Water drips off the deck of a greenhouse vehicle, and the electrics bay on each flank needs closing against it; with one on each side that makes 40 covers a year. Taking y along the vehicle from its middle and z from the ground, the bay's flat side is formed by a rail from z 243 to 263 mm, the floor plate's edge from 123 to 128 mm, and posts at y ±230 mm that offer M5 threads at z 148 and 213 mm. The deck lies on top at z 263 mm and overhangs by 27.5 mm, and at y ±240 mm plates stand out sideways. It carries no load but its own weight, and students take it off with a hex key.

Rail, posts and floor edge lie in one plane, so a flat sheet closes the bay without a fold. I use 2 mm aluminium, laser-cut and anodised, which four screws hold flat enough.

The top edge is at 262 mm, 1 mm under the deck, so the cover slips in and the overhang keeps drips off the gap. The lower edge is at 123 mm, level with the floor plate's underside, so water runs past the floor's edge instead of onto it.

The full 480 mm between the standing plates would leave no clearance, and the cover would jam as soon as a blank came out slightly long or the plates stood slightly close. So I make it 478 mm long, which leaves a gap of 1 mm at each end. The 20 mm wide posts lie behind these gaps, so the bay stays closed. The 5.5 mm holes let it shift a little on its M5 screws. Corners have a 3 mm radius.

The model, in FreeCAD:

```python
"""Side cover. Lies flat, with the rover's z as its y. It hangs under the deck's overhang and past the floor's edge, so water runs off."""

import FreeCAD as App
import Part
from FreeCAD import Vector

PROFILE = 20
FLOOR_TOP = 128
FLOOR = 5
POST = 115
SHEET = 3
RAIL_UNDER = FLOOR_TOP + POST
DECK_TOP = RAIL_UNDER + PROFILE + SHEET
AXLE_Y = 300  # half the wheelbase
BAY, BULKHEAD = 56, 4  # from an axle to its bulkheads, and their thickness
POST_Y = BAY + BULKHEAD + PROFILE / 2
INNER_POST = AXLE_Y - POST_Y
SIDE_COVER, SIDE_COVER_SCREWS = 2, (FLOOR_TOP + 20, RAIL_UNDER - 30)  # closes the electrics' bay; heights of its screws
SIDE_COVER_GAP = 1  # from each end to the bulkhead there
CLEAR = {2: 2.2, 2.5: 2.7, 3: 3.4, 4: 4.5, 5: 5.5, 6: 6.6}


def oblong(x0, x1, y0, y1, radius, thickness):
    """A flat piece with rounded corners."""
    plate = Part.makeBox(x1 - x0, y1 - y0, thickness, Vector(x0, y0, 0))
    corners = [e for e in plate.Edges if e.BoundBox.ZLength > thickness / 2]
    return plate.makeFillet(radius, corners)


def pierce(shape, d, points):
    """Round holes through a flat piece."""
    low, height = shape.BoundBox.ZMin - 1, shape.BoundBox.ZLength + 2
    return shape.cut([Part.makeCylinder(d / 2, height, Vector(x, y, low)) for x, y in points])


cover = oblong(BAY + BULKHEAD + SIDE_COVER_GAP - AXLE_Y, AXLE_Y - BAY - BULKHEAD - SIDE_COVER_GAP, FLOOR_TOP - FLOOR, DECK_TOP - SHEET - 1, 3, SIDE_COVER)
cover = pierce(cover, CLEAR[5], [(s * INNER_POST, z) for s in (1, -1) for z in SIDE_COVER_SCREWS])

result = cover
Part.show(result)
```
